- Housing for the spring pack that presses a rotary valve's seal: 2,100 N normally, 2,800 N at most.
- Datum: the rear face of the stand's panel. Angles run anticlockwise from the right, seen from behind.
- Panel: two M4 screws at 15.25 mm radius, 0° and 180°, enter 7 mm.
- Adjuster: M20 x 1, from 2.8 mm before the datum to 7.2 behind. It backs off by 0.5 mm.
- Behind it, turning or pressing: thrust bearing 24 mm across to 16.2 mm, disc springs 20 mm across to 21 mm, then a 23 mm rotor head.
- A 40 mm ring seats 22.5 mm behind the datum. Two 2.5 mm dowels at 15.25 mm radius, 0° and 180°, enter 3.25 mm. Three M4 screws at the same radius, 30°, 150° and 270°, enter 6.5 mm and return the spring load.
- Handle torque: up to 5 N m.
- 4 to 80 °C; wiped with ethanol. 1,000 a year.

This housing closes the force loop between the adjuster's thread and three screws. It is turned from 303 bar, which cuts cleanly and stands wiping with ethanol. Bore and thread are cut in one chucking, so the load stays central.

The M20 x 1 thread is 6 mm long. With half its length as metal, 2,800 N shears it at 2,800 / (0.5 x π x 19.5 x 6) = 15 MPa. Behind it the bore opens to 24.5 mm, 0.25 mm clear of the bearing all round. The step lies 1.2 mm before the bearing, so the adjuster can back off its 0.5 mm.

The outside is 40 mm, flush with the ring. The M4 threads then have 1 mm of wall to the bore and 2.75 mm to the outside. They are 8 mm deep with 2.1 mm of run-out.

Panel screws and dowels share two axes. Their holes, 10.1 and 4 mm deep from opposite ends, leave 8.4 mm of metal between them. Each panel screw's share of the torque is 5,000 / 30.5 = 164 N.

CAD program (CadQuery, mm):

```python
"""Body."""

import cadquery as cq

M4 = 4
M4_CORE = 3.3
RUNOUT = 2.1
DOWEL_SLIP = 2.55
DOWEL_DEPTH = 4
EDGE = 0.3
VALVE_D = 40
BODY_L = 22.5
BOLT_R, BOLTS, BOLT_THREAD = 15.25, (30, 150, 270), 8
MOUNTS = (0, 180)
BORE, BODY_THREAD = 24.5, 6
ADJUSTER_D = 20

body = (
    cq.Workplane("XY")
    .circle(VALVE_D / 2)
    .extrude(BODY_L)
    .faces("<Z or >Z")
    .edges()
    .chamfer(EDGE)
)
body = (
    body.faces(">Z")
    .workplane(origin=(0, 0, BODY_L))
    .cboreHole(ADJUSTER_D, BORE, BODY_L - BODY_THREAD)
)
body = (
    body.faces(">Z")
    .workplane(origin=(0, 0, BODY_L))
    .polarArray(BOLT_R, BOLTS[0], 360, len(BOLTS))
    .cboreHole(M4_CORE, M4, BOLT_THREAD, BOLT_THREAD + RUNOUT)
)
body = (
    body.faces("<Z")
    .workplane(origin=(0, 0, 0))
    .polarArray(BOLT_R, MOUNTS[0], 360, len(MOUNTS))
    .cboreHole(M4_CORE, M4, BOLT_THREAD, BOLT_THREAD + RUNOUT)
)
body = (
    body.faces(">Z")
    .workplane(origin=(0, 0, BODY_L))
    .polarArray(BOLT_R, MOUNTS[0], 360, len(MOUNTS))
    .hole(DOWEL_SLIP, DOWEL_DEPTH)
)

result = body
```
